- Job: join a piston rod to the end plate of an air slide so that it passes push and pull, but lets the rod float sideways by at least 0.5 mm. Lost motion along the stroke: at most 0.3 mm.
- Datum: the plate's rear face, which faces the cylinder.
- Plate: an open-ended slot, 8 mm wide, through a web 4.5 mm thick. In front of the web a pocket 11.5 wide and 3.5 deep, open at the same end. Nothing may stand out of the front face.
- Rod: 6 mm, its shoulder 2.6 mm behind the datum, with an M4 stud 7.5 mm long.
- Closed, the rear end enters a 13 mm bore.
- Load: 79 N push and 60 N pull, in cycles. The joint is tightened to 1 N·m from the front, and anaerobic adhesive with activator locks its thread.
- Open to shop air. 6,000 a year.

A spool does this job: a neck in the slot and a flange on each side of the web. It drops in through the slot's open end and can be turned there while it is screwed to the rod.

The neck is 6.5 mm across in the 8 mm slot, so the rod floats by 0.75 mm. It is 4.7 mm long on a 4.5 mm web, which gives 0.2 mm of end play. The flanges are 10 mm across and bear on about 12 mm² beside the slot: 79 / 12 = 7 MPa. The front flange is 2.9 mm thick and stays inside the pocket. The rear one is 2.5 mm thick.

An M4 thread runs through to a 5 mm hexagon socket, 1.8 mm deep, in the front. The neck keeps 1.25 mm of wall round the thread. I turn it from 303 stainless, which threads well and does not rust in the open slot. The socket is broached. A flat floor at 1.8 mm would leave the broach's chips no room, so a 5.1 mm pilot hole goes 2.5 mm deep, 0.7 mm past the hexagon. The stud ends 2.6 mm from the front, so it loses no thread to the pilot hole. Both flanks have a 0.3 mm lead-in.

CAD program (build123d, mm):

```python
"""Floating bushing.

Origin: the front end, with the socket; +Z runs toward the rod. The plate's rear face lies at z = 7.5, in the middle of the end play.
"""

from build123d import *

LEAD_IN = 0.3
EDGE = 0.2
KEY_PLAY = 0.05  # of a hexagon socket
MOUTH_D = 13
PLATE_T = 8
POCKET_DEPTH = 3.5
ROD_M = 4
BUSHING_D, BUSHING_NECK_D, BUSHING_HEAD, BUSHING_COLLAR = 10, 6.5, 2.9, 2.5
BUSHING_PLAY = 0.2
BUSHING_NECK_L = PLATE_T - POCKET_DEPTH + BUSHING_PLAY
BUSHING_L = BUSHING_HEAD + BUSHING_NECK_L + BUSHING_COLLAR
BUSHING_SOCKET, BUSHING_SOCKET_DEPTH = 5, 1.8
BUSHING_PILOT_D, BUSHING_PILOT_DEPTH = 5.1, 2.5  # drilled before the socket is broached; its end takes the chips
UP = (Align.CENTER, Align.CENTER, Align.MIN)


def chamfered_hole(d, depth):
    CounterSinkHole(d / 2, d / 2 + EDGE, depth, 90)


def half_section(points):
    """The section of a round piece about Z, from (radius, z) corners."""
    with BuildSketch(Plane.XZ) as section:
        Polygon(*points, align=None)
    return section.sketch


def hexagon(across_flats, z):
    with BuildSketch(Plane.XY.offset(z)) as outline:
        RegularPolygon(across_flats / 2, 6, major_radius=False)
    return outline.sketch


def rims(part, axis):
    """The outer edges of a piece's two end faces."""
    ends = part.faces().filter_by(axis).sort_by(axis)
    return ends[0].outer_wire().edges() + ends[-1].outer_wire().edges()


def collar(d, bore, length, edge=EDGE):
    with BuildPart() as ring:
        Cylinder(d / 2, length, align=UP)
        chamfer(rims(ring, Axis.Z), edge)
        Hole(bore / 2)
    return ring.part


def groove_section(root_d, z, width):
    return half_section([(root_d / 2, z), (MOUTH_D, z), (MOUTH_D, z + width), (root_d / 2, z + width)])


with BuildPart() as bushing:
    add(collar(BUSHING_D, ROD_M, BUSHING_L))
    revolve(groove_section(BUSHING_NECK_D, BUSHING_HEAD, BUSHING_NECK_L), Axis.Z, mode=Mode.SUBTRACT)
    chamfer([flank.outer_wire().edge() for flank in bushing.faces().filter_by(Axis.Z).sort_by(Axis.Z)[1:-1]], LEAD_IN)
    extrude(hexagon(BUSHING_SOCKET + KEY_PLAY, 0), BUSHING_SOCKET_DEPTH, mode=Mode.SUBTRACT)
    Cylinder(BUSHING_PILOT_D / 2, BUSHING_PILOT_DEPTH, align=UP, mode=Mode.SUBTRACT)
    with Locations((0, 0, BUSHING_L)):
        chamfered_hole(ROD_M, BUSHING_L)

result = bushing.part
```
